Requirements for the upper deck of an open toy gearbox, which carries the motor and steadies two gear shafts. Datum: the motor's axis at the deck's underside; x left, y rearward.

- Motor holder on top: a 9.5 mm spigot reaching 1.5 mm down from the deck's top face, and M2 screws 12.3 mm ahead of and behind the axis. The motor's pinion, 7.25 mm across, goes through with the holder.
- Fixed 2 mm shaft at (−14.7, 0). It sets the first gear mesh. A soft cap on each end holds it endways; the upper one's 5 mm flange lies on the deck. Spare places 5.2 and 10.4 mm farther out serve other gear sets.
- Turning 2 mm steel shaft at (−11.6, 13.3).
- Three 5.5 mm hexagon spacers with M3 screws at (−25, 21.2), (2, 21.2) and (−8.2, −14.2).
- Load: a finger's 10 N sideways on the motor, about 25 mm above the deck.
- 20,000 a year; the gears must stay in view.

The first mesh depends on one distance, 14.7 mm from motor to shaft. I put both holes in one moulded plate, so the tool sets that distance and the builder adjusts nothing.

The motor's hole is 9.6 mm. It centres the 9.5 mm spigot and lets the 7.25 mm pinion through, so motor and pinion can be fitted on the bench. The plate is 2 mm thick, more than the spigot's 1.5 mm, so nothing stands out into the gears there.

The fixed shaft gets a 2.05 mm seat and the turning one 2.15 mm; steel in ABS is good enough at this speed. Both have a lead-in below, where the shafts enter as the deck is laid on.

The outline is a plain rectangle of 41 × 41.8 mm with rounded corners. It has no side walls, which keeps the gears in view. ABS is light and moulds flat at this thickness. Ejector marks are sunk 0.1 mm into the top.

The part in build123d (millimetres):

```python
"""Gearbox plate. The upper plate, which carries the motor holder.

x is left, y rearward, and z = 0 the underside, as in the brief, but the motor's axis stands at (12.4, 0.3), not at the origin.
"""

from math import acos, degrees, radians, sin
from build123d import *

DRAFT = 0.5
LEAD_IN = 0.3
RUN_BORE, IDLER_SEAT = 2.15, 2.05  # the idler shaft sits in its seats between two caps, and its gear runs on it
M2_HOLE = 2.2
M3_HOLE = 3.2
PLATE_T, PLATE_RIGHT, PLATE_LEFT, PLATE_FRONT, PLATE_REAR, PLATE_R = 2, -15.6, 25.4, -16.6, 25.2, 3
SPACER_Y = 21.5
REAR_SPACERS = [(-12.6, SPACER_Y), (14.4, SPACER_Y)]
FRONT_POST = (4.2, -13.9)
EJECTOR_DEPTH = 0.1
EJECTORS = [(-6.7, 21.4, 4), (20.9, 21.4, 4), (-12.4, 4.7, 4), (-9.8, -13, 4), (20, -12.6, 2.5)]  # x, y, diameter
SPARE_PITCH = 5.2
CENTRES_1, CENTRES_2 = 14.7, 13.7
MOTOR_AT = (12.4, 0.3)
IDLER_AT = (MOTOR_AT[0] - CENTRES_1, MOTOR_AT[1])
OUTPUT_X = 0.8
OUTPUT_BEARING = degrees(acos((OUTPUT_X - IDLER_AT[0]) / CENTRES_2))
OUTPUT_AT = (OUTPUT_X, IDLER_AT[1] + CENTRES_2 * sin(radians(OUTPUT_BEARING)))
IDLER_HOLES = [(IDLER_AT[0] - k * SPARE_PITCH, IDLER_AT[1]) for k in range(3)]  # two are spare, for other gears
BOLT_Y = 12.3
SPIGOT_HOLE = 9.6
ON_FLOOR = (Align.CENTER, Align.CENTER, Align.MIN)


def lead_in(d, z, way, size=LEAD_IN):
    """Chamfers the mouth of a hole along z at the current locations; way is 1 at a top face, -1 at a bottom face."""
    with Locations(Pos(0, 0, z - way * size) * Rot(0 if way > 0 else 180, 0, 0)):
        Cone(d / 2, d / 2 + size, size, align=ON_FLOOR, mode=Mode.SUBTRACT)


def plate_blank(bearing):
    """Outline, shaft holes, spacer holes and ejector marks, which both gearbox plates have; bearing is the output's hole."""
    with BuildPart() as plate:
        with BuildSketch():
            with Locations(((PLATE_LEFT + PLATE_RIGHT) / 2, (PLATE_REAR + PLATE_FRONT) / 2)):
                RectangleRounded(PLATE_LEFT - PLATE_RIGHT, PLATE_REAR - PLATE_FRONT, PLATE_R)
        extrude(amount=PLATE_T, taper=2 * DRAFT)
        fillet(plate.edges().group_by(Axis.Z)[-1], LEAD_IN)
        for places, d in (([OUTPUT_AT], bearing), (IDLER_HOLES, IDLER_SEAT)):
            with Locations(*places):
                Hole(d / 2)
                lead_in(d, 0, -1)
        with Locations(*REAR_SPACERS, FRONT_POST):
            Hole(M3_HOLE / 2)
        for x, y, d in EJECTORS:
            with Locations((x, y, PLATE_T)):
                Cylinder(d / 2, 2 * EJECTOR_DEPTH, mode=Mode.SUBTRACT)
    return plate.part


with BuildPart() as plate:
    add(plate_blank(RUN_BORE))
    with Locations(MOTOR_AT):
        Hole(SPIGOT_HOLE / 2)
        with Locations((0, -BOLT_Y), (0, BOLT_Y)):
            Hole(M2_HOLE / 2)

result = plate.part
```
